A stepper motor's pinion drives this gear in the first stage of a filament extruder. The extruder rides on a fast printer head, so every gram counts.

- Pinion: 10 teeth, module 0.5, 20 degrees, no profile shift, 4.2 mm wide; centre distance 13.5 mm
- Ratio: 4.4 to 1
- Carried on a steel sleeve's 5.02 mm ground seat, 3.4 mm long, against a shoulder; it must pass on 0.19 N m without slipping
- Pocket in the case: 23.6 mm across and 3.9 mm high
- Pinion speed up to 530 rpm, greased, at 50 °C
- 500 a year

The ratio gives 44 teeth at module 0.5. A standard tip diameter would be 23 mm, but with only 10 pinion teeth the mesh fouls below the pinion's base circle once the tips pass 22.64 mm. I turn the blank to 22.6 mm, which still leaves a contact ratio of about 1.2.

The tooth load is small: 0.19 N m at 11 mm is 17 N. Steel is chosen for wear and for a press fit that holds its torque when warm. 42CrMo4 does this without a hardening step that could distort the thin ring. The 5.0 mm bore gives 0.02 mm of press on the seat, and hobbing on that bore keeps the teeth true to it.

The ring is 3.2 mm wide, inside the pinion's width. Eight 3.5 mm holes on a 7.4 mm radius take out 1.9 g of about 9 g and leave 1.2 mm under the tooth roots.

The model, in CadQuery:

```python
"""Reduction ring."""

import math
import cadquery as cq

MODULE, PRESSURE_ANGLE, BACKLASH = 0.5, 20, 0.04
RING_TEETH = 44
RING_TIP_D = 22.6
RING_W = 3.2
RING_HOLES = 8
RING_HOLE_D = 3.5
RING_HOLE_R = 7.4
SLEEVE_SEAT_D = 5
TURNED_CHAMFER = 0.2


def polar(r, angle):
    return (r * math.cos(math.radians(angle)), r * math.sin(math.radians(angle)))


def gear_outline(teeth, blank_d, module=MODULE, backlash=BACKLASH):
    """Involute teeth, the first one on +x; a smaller blank cuts their tips back."""
    pitch_r, alpha = module * teeth / 2, math.radians(PRESSURE_ANGLE)
    base_r, root_r = pitch_r * math.cos(alpha), pitch_r - 1.25 * module
    tip_r = blank_d / 2
    mid_r = (root_r + tip_r) / 2
    thickness = module * math.pi / 2 - backlash

    def flank(r, tooth, side):
        roll = math.acos(base_r / r)
        half = thickness / (2 * pitch_r) + math.tan(alpha) - alpha - math.tan(roll) + roll
        return polar(r, 360 * tooth / teeth + side * math.degrees(half))

    outline = cq.Workplane("XY").moveTo(*flank(root_r, 0, -1))
    for k in range(teeth):
        if k > 0:
            outline = outline.lineTo(*flank(root_r, k, -1))
        outline = (
            outline
            .threePointArc(flank(mid_r, k, -1), flank(tip_r, k, -1))
            .threePointArc(polar(tip_r, 360 * k / teeth), flank(tip_r, k, 1))
            .threePointArc(flank(mid_r, k, 1), flank(root_r, k, 1))
        )
    return outline.close()


ring = (
    gear_outline(RING_TEETH, RING_TIP_D)
    .extrude(RING_W)
    .faces(">Z").workplane()
    .hole(SLEEVE_SEAT_D)
    .edges(cq.selectors.NearestToPointSelector((0, 0, RING_W)))
    .chamfer(TURNED_CHAMFER)
    .faces(">Z").workplane()
    .polarArray(RING_HOLE_R, 0, 360, RING_HOLES)
    .hole(RING_HOLE_D)
)

result = ring
```
